When a robot vacuum's fan stops, or its bin is carried to the waste, dirt must not fall back out of the bin's inlet. This part closes it from inside. Heights are from the floor when the bin is in the machine.

The inlet is a plain opening in the bin's upright front wall, 100 mm wide, from z 21 to 37.5. The bin's inner floor is at z 14.3. The filter's frame begins 2.7 mm behind the wall and reaches down to z 36.5, so nothing thick fits above the inlet.

Incoming air carries dust, grit and pet hair. The fan makes at most 2 kPa, and this part may use only a few percent of that. It must open wide every time the fan starts. We need 60,000 a year.

A hinged plastic door would collect hair in its pivots and take up room behind the wall. A sheet of rubber that bends is its own hinge, so I cut a plain rectangle from 0.5 mm EPDM with a steel-rule die. There is no mould to pay for.

It is 104 mm wide and 22.5 mm high. The lower and side edges lap the opening by 2 mm, so they rest on the wall and close it. The top laps by 4 mm, which is the strip that gets bonded. At 0.5 mm it passes easily through the 2.7 mm gap in front of the filter's frame.

The flap should swing some 60 degrees. With rubber of about 5 MPa and the bend spread over 10 mm, bending and weight together need roughly 50 Pa, or 2.5% of 2 kPa; this is to be tested. Since stiffness grows with the cube of thickness, a 1 mm sheet would take several times as much. The corners are rounded by 1 mm.

The model, in build123d:

```python
"""Inlet flap. It hangs over the inlet and keeps the dirt in; the air lifts it."""

import math
from build123d import *

WALL = 2
FINE = 0.6
TRAY_Z = 39.5
THROAT_X = 50
SILL_Z = 21
BIN_Y = 42.9
BIN_Z = (12.1, 59)
BIN_WALL = 2.2
INLET_Z = (SILL_Z, TRAY_Z - WALL)
FLAP_T = 0.5
FLAP_LAP = (2, 4)


def taper(height, angle=FINE):
    return height * math.tan(math.radians(angle))


def outline(*corners):
    """A face through (x, y) corners; a third number rounds that corner."""
    if sum(a[0] * b[1] - a[1] * b[0] for a, b in zip(corners, corners[1:] + corners[:1])) < 0:
        corners = corners[::-1]
    face = Face(Wire.make_polygon([c[:2] for c in corners]))
    for x, y, radius in (c for c in corners if len(c) > 2 and c[2]):
        face = face.fillet_2d(radius, [face.vertices().sort_by_distance((x, y, 0))[0]])
    return face


def rectangle(x0, x1, y0, y1, r=0):
    return outline((x0, y0, r), (x1, y0, r), (x1, y1, r), (x0, y1, r))


FLAP_PLANE = Plane((0, BIN_Y + BIN_WALL + taper(BIN_Z[1] - INLET_Z[1]), INLET_Z[1]), x_dir=(1, 0, 0), z_dir=(0, 1, taper(1)))  # its y runs down the front wall
FLAP_EDGES = (-THROAT_X - FLAP_LAP[0], THROAT_X + FLAP_LAP[0], -FLAP_LAP[1], INLET_Z[1] - INLET_Z[0] + FLAP_LAP[0])

with BuildPart() as flap:
    with BuildSketch(FLAP_PLANE):
        add(rectangle(*FLAP_EDGES, 1))
    extrude(amount=FLAP_T)

result = flap.part
```
